At each end of a linear track two rubber-like buffers catch the carriage if its drive fails. Design what holds one buffer. The buffer is 50 mm in diameter and 75 long, with an M10 stud 16 mm long. Its axis runs along the track, 33 mm above the flat top of a steel box beam with 8 mm walls. Measured from that top, pleated covers pass at 64 mm. To one side, a rail pad's edge line is 38 mm from the buffer's axis.

The carriage weighs 500 kg and arrives at 1 m/s, so each buffer takes 125 J. With about 35 mm of crush and half of the drive's 5 kN still pushing, reckon with 12 kN along the axis. The bed is welded, then painted. Yearly need: 400.

The force acts 33 mm above the beam, so this is a short cantilever with 12,000 x 33 = 396,000 N mm at its foot. A plain upright plate, 50 mm wide and 20 thick, has a section modulus of 50 x 20²/6 = 3,333 mm³ there. The stress is 119 MPa, about half the 225 MPa yield of S235 at this thickness, so it needs no rib.

The plate is cut by laser and welded to the beam's top. It is 60 mm high, which backs the whole 50 mm face of the buffer and stays 4 mm under the covers. Its width leaves 13 mm to the line of the rail pad. The M10 thread goes right through, and 20 mm of plate takes the full 16 mm stud. It is tapped in a jig, since the buffer has to face its striker squarely.

The model, in OpenSCAD:

```openscad
/* Buffer bracket. The origin is on the buffer's axis, in the plate's back face, 33 above the beam's top; y points up and z toward the buffer.
BEAM_Z and BUFFER_Z are heights above the floor. */

$fn = 96;

CAP_T = 20;
BEAM_H = 150;
BEAM_Z = 225;
BEAM_TOP = BEAM_Z + BEAM_H / 2;
BUFFER_Z = 333;
BUFFER_PLATE = 60;
BUFFER_TAP = 10;
eps = 0.01;

module bracket() {
    difference() {
        translate([-(BUFFER_PLATE - 10) / 2, BEAM_TOP - BUFFER_Z, 0])
            cube([BUFFER_PLATE - 10, BUFFER_PLATE, CAP_T]);
        translate([0, 0, -eps])
            cylinder(d = BUFFER_TAP, h = CAP_T + 2 * eps);
    }
}

bracket();
```
